- Job: carry the front of a small vehicle's footwell floor, ahead of the last cross beam of a welded steel frame.
- Datum: the beam's vertical front face. The beam is 25 mm high.
- The floor plate lies level with the beam's top. A plastic belly pan lies against the underside of the frame.
- One bearer stands 90 mm either side of the vehicle's middle.
- The floor plate's edge is 106 mm ahead of the datum at the middle. The nose panel's inside is about 116 mm ahead.
- Load: a person stepping in puts 1,000 N on the floor 62 mm ahead of the datum, possibly all on one bearer.
- Dry halls, wiped down wet.
- Two a year.

This is a short cantilever, so bending at the beam's face decides it: 1,000 N × 62 mm = 62 N·m.

I use 25 × 25 × 1.5 mm box tube in mild steel S235, sawn square at both ends and welded to the beam. Its section modulus, with the corners rounded, is about 973 mm³, so the stress is about 64 MPa, roughly a quarter of yield. A 20 mm tube would also be strong enough, but it couldn't be flush with the beam both above and below. The 25 mm tube needs no packing under the floor and leaves no step over the pan.

The length is 77 mm. That puts steel under the foot load and leaves at most the last 29 mm to the plate, clear of the nose panel. There are no holes, because the floor only rests here.

The part in CadQuery (millimetres):

```python
"""Floor bearer. It lies along y, centred on x = z = 0, with the vehicle's nose toward -y.
The beam's front face is at y = -618."""

import cadquery as cq

TUBE, LIGHT_WALL, TUBE_R, BEAM_W = 25, 1.5, 3, 60
BEARER_END = -695
SWIVEL_Y = -588

length = SWIVEL_Y - BEAM_W / 2 - BEARER_END
inside = TUBE - 2 * LIGHT_WALL

bore = (
    cq.Workplane("ZX", origin=(0, BEARER_END, 0))
    .rect(inside, inside)
    .extrude(length)
    .edges("|Y")
    .fillet(TUBE_R - LIGHT_WALL)
)

result = (
    cq.Workplane("ZX", origin=(0, BEARER_END, 0))
    .rect(TUBE, TUBE)
    .extrude(length)
    .edges("|Y")
    .fillet(TUBE_R)
    .cut(bore)
)
```
